In a wall-mounted voltage stabiliser, one support carries the mains terminals, the breaker's rail and a current transformer. It stands between the case's back sheet and its bottom plate. Volume is 3,000 a year, indoors at up to 40 °C.

Datum: x from the middle, y forwards from the back sheet's inner face, z up from the bottom plate's upper face.

- Terminal board: hangs with its back at z 75.5, on M4 screws at x ±45, y 23.5 and 56.5.
- Breaker rail: upright, its back at y 72, M4 screws at x 0, z 39 and 64.
- Current transformer: same plane, M4 screws at x -64, z 30.5 and 72.5.
- Earth stud, M4: same plane, x 36, z 14.5.
- Bottom plate: M4 screws from below at x ±38, y 81.5. Its cable opening reaches forwards to y 66.5 and must stay free.
- Stiff cores enter the terminals from both sides, and their screws are driven from below.
- Each connected core must stand a pull of 190 N.

Three things hang on this support, and stiff cores must reach the terminals from left, right and below. A single step of folded sheet does that: foot, front wall, shelf and upper flange, with both sides open. It is 2 mm DC01, laser-cut, folded on a brake, and spot-welded to the back sheet by its upper flange.

- **Shelf:** 104 wide, and it spans 70 from the wall to the back sheet. A core pulled down with 190 N at mid-span gives 190 x 70/4 = 3,325 N mm. Over 104 x 2²/6 = 69 mm³ that is 48 MPa, which mild steel bears easily.
- **Foot:** it turns forwards. Turned back, it would cover part of the cable opening.
- **Ear:** it reaches 21 beyond the wall's left edge for the current transformer. The upper screw lies beside the shelf's bend, so the ear is 56 high but joins the wall over only 46, and the bend stays free.
- **Threads:** ten holes of 5.4 take pressed-in M4 nuts.

The model, in build123d:

```python
"""Terminal box.

Here y runs backwards, and the back sheet's inner face lies at y = 67.5. The solid stands on z = 0, the bottom plate's
upper face, but the constants for heights count from 61.5 below it.
"""

from build123d import *

M4 = 4
SHEET = 1.5
BEND_R = 1.5  # inside radius
BOTTOM = 60  # underside of the bottom plate
BACK_Y = 67.5  # inside face
BOX_BOND_X, BOX_BOND_Z = 36, BOTTOM + 16
BREAKER_Z = BOTTOM + 53
BREAKER_Y = -12
DIN_H = 7.5
DIN_PITCH = 25
BOX_T = 2  # also the inside radius of its bends
BOX_X = 52
BOX_FRONT_Y = BREAKER_Y + DIN_H
BOX_Z = BOTTOM + SHEET
SHELF_Z = BOTTOM + 77  # underside
BOX_FLANGE = 18  # six spot welds join the upper one to the back sheet; the lower one is screwed to the bottom plate
BOX_SCREW_X, BOX_SCREW_Y = 38, -14
EAR_X, EAR_W, EAR_H, EAR_R, EAR_NECK = -64, 18, 56, 3, 46  # carries the current transformer
TERMINAL_Y = 27.5
TERMINAL_SCREWS = (90, 33)
CT_X = EAR_X
CT_PITCH = 42
CLINCH_HOLE = 5.4
REAR = (0, 1, 0)
SIDES = (-1, 1)


def shifted(points, by):
    """The line through the points, moved to its left."""
    ways = [(Vector(b) - Vector(a)).normalized() for a, b in zip(points, points[1:])]
    lefts = [Vector(-w.Y, w.X) for w in (ways[0], *ways, ways[-1])]
    moved = [Vector(p) + (a + b) * (by / (1 + a.dot(b))) for p, a, b in zip(points, lefts, lefts[1:])]
    return [(p.X, p.Y) for p in moved]


def folded(points, thickness=SHEET, radii=None, plane=Plane.XY):
    """Section of a folded sheet: one face runs through the points, the metal lies to its left; radii are inside."""
    other = shifted(points, thickness)
    with BuildSketch(plane) as section:
        Polygon(*points, *reversed(other), align=None)
        for k, radius in enumerate(radii or [BEND_R] * (len(points) - 2), 1):
            turns_left = (Vector(points[k]) - Vector(points[k - 1])).cross(Vector(points[k + 1]) - Vector(points[k])).Z > 0
            for corner, outside in ((points[k], turns_left), (other[k], not turns_left)):
                fillet(section.vertices().sort_by_distance((*corner, 0))[0], radius + thickness * outside)
    return section.sketch


BOX_LINE = [(BOX_FRONT_Y + BOX_T - BOX_FLANGE, 0), (BOX_FRONT_Y + BOX_T, 0), (BOX_FRONT_Y + BOX_T, SHELF_Z - BOX_Z), (BACK_Y, SHELF_Z - BOX_Z),
            (BACK_Y, SHELF_Z - BOX_Z + BOX_FLANGE)]
FRONT_NUTS = [(x, z + s * pitch / 2) for x, z, pitch in ((0, BREAKER_Z, DIN_PITCH), (CT_X, BREAKER_Z, CT_PITCH)) for s in SIDES]
FOOT_NUTS = [(s * BOX_SCREW_X, BOX_SCREW_Y) for s in SIDES]
SHELF_NUTS = [(s * TERMINAL_SCREWS[0] / 2, TERMINAL_Y + t * TERMINAL_SCREWS[1] / 2) for s in SIDES for t in SIDES]


def box_ear(plane):
    """The ear on the left of the terminal box's front wall; its neck ends below the shelf's bend."""
    with BuildSketch(plane) as ear:
        with Locations((EAR_X - EAR_W / 2, BREAKER_Z - BOX_Z - EAR_H / 2)):
            RectangleRounded(EAR_W, EAR_H, EAR_R, align=Align.MIN)
            RectangleRounded(2 * EAR_W, EAR_NECK, EAR_R, align=Align.MIN)
    return ear.sketch


def box_front_holes(plane):
    with BuildSketch(plane) as holes, Locations((0, -BOX_Z)):
        with Locations(*FRONT_NUTS):
            Circle(CLINCH_HOLE / 2)
        with Locations((BOX_BOND_X, BOX_BOND_Z)):
            Circle(M4 / 2)  # takes a clinch stud
    return holes.sketch


front = Plane.XZ.offset(-BOX_FRONT_Y)
with BuildPart() as box:
    extrude(folded(BOX_LINE, BOX_T, [BOX_T] * 3, Plane.YZ), amount=BOX_X, both=True)
    extrude(box_ear(front), amount=BOX_T, dir=REAR)
    extrude(box_front_holes(front), amount=BOX_T, dir=REAR, mode=Mode.SUBTRACT)
    with Locations(*[(x, y, BOX_T) for x, y in FOOT_NUTS], *[(x, y, SHELF_Z - BOX_Z + BOX_T) for x, y in SHELF_NUTS]):
        Hole(CLINCH_HOLE / 2, BOX_T)

result = box.part
```
